Cables and hoses reach each travelling screwdriver head through a drag chain. This part holds the chain's moving end behind the head.

- Datum: the top of the head's motor plate, midway between two M4 threads that are 24 mm apart across the head. The plate ends 8 mm behind them.
- Chain end: 48 mm wide, centred 118 mm behind the datum. Its two M3 countersunk screws are 20 mm apart, 24 mm toward the machine's outside. Its base lies about 3 mm above the motor plate.
- On the way, the part leaves the head's hood through an opening that is 66 mm wide and ends 4.0 mm above the motor plate.
- Load: chain and lines weigh on it with at most 10 N, as an estimate, while the head travels at 500 mm/s.
- On the left head the chain's end lies on the other side; one shape should serve both.
- 600 a year.

The hood's opening leaves 4 mm of height, so the arm is a flat plate. It is laser-cut from 3.04 mm DC01, tapped, tumbled and powder coated, and passes 1 mm below the opening's edge.

The plate is an L. Its foot, 48 × 14 mm, takes the two M4 screws. The arm is 21 mm wide and runs back under the chain end's whole width.

The chain's screws are centred 110 mm behind the motor plate. With 10 N at the chain's screws, the 21 × 3.04 mm section sees 10 × 110 / 32 = 34 MPa and sags about 0.4 mm. Half the thickness would sag eight times as far, over 3 mm.

The thickness also gives the M3 threads six turns, so no nuts are needed. Nothing is bent or countersunk, so the same piece turned over fits the left head.

The model, in CadQuery:

```python
"""Chain arm. On the right head; on the left one it is turned over.

The brief's datum lies at (0, 192, 274); x points to the machine's outside, y to the rear, z up.
"""

import cadquery as cq

CLEARANCE = {3: 3.4, 4: 4.5, 5: 5.5, 6: 6.6, 8: 9}


def pair(half, middle=0):
    return (middle - half, middle + half)


CHAIN_W = 48
BEAM_AT = (0, 570, 618)
CHAIN_Y = 140
CHAIN_PIVOTS, CHAIN_COMBS = (95, 32), (57, 17)  # x of the fixed end from the beam's middle, and of the moving end from the head's
HEAD_Y = BEAM_AT[1] - 170
SPINE_Z = (-43, 268)
MOTOR_PLATE_T = 6
RETAINER_T = 3.04
CHAIN_ARM_FIX = [(x, 192) for x in pair(12)]
ARM_TOP, ARM_FOOT = SPINE_Z[1] + MOTOR_PLATE_T + RETAINER_T, pair(7, CHAIN_ARM_FIX[0][1])
ARM_Y = BEAM_AT[1] + CHAIN_Y - HEAD_Y
CHAIN_END_FIX = [(CHAIN_COMBS[1] + 7, y) for y in pair(10, ARM_Y)]  # right side

(front, rear), edge, end = ARM_FOOT, CHAIN_PIVOTS[1] - 3, ARM_Y + CHAIN_W / 2

arm = (
    cq.Workplane("XY", origin=(0, 0, ARM_TOP - RETAINER_T))
    .polyline([(-19, front), (edge, front), (edge, end), (8, end), (8, rear), (-19, rear)])
    .close()
    .extrude(RETAINER_T)
    .edges("|Z").edges("<X or >X or >Y").fillet(3)
    .edges(cq.selectors.NearestToPointSelector((8, rear, ARM_TOP - RETAINER_T / 2))).fillet(6)
)

# The clearance holes of the foot, and the threads for the chain's end
arm = (
    arm.faces(">Z").workplane(origin=(0, 0, ARM_TOP))
    .pushPoints(CHAIN_ARM_FIX).hole(CLEARANCE[4])
    .faces(">Z").workplane(origin=(0, 0, ARM_TOP))
    .pushPoints(CHAIN_END_FIX).hole(3)
)

result = arm
```
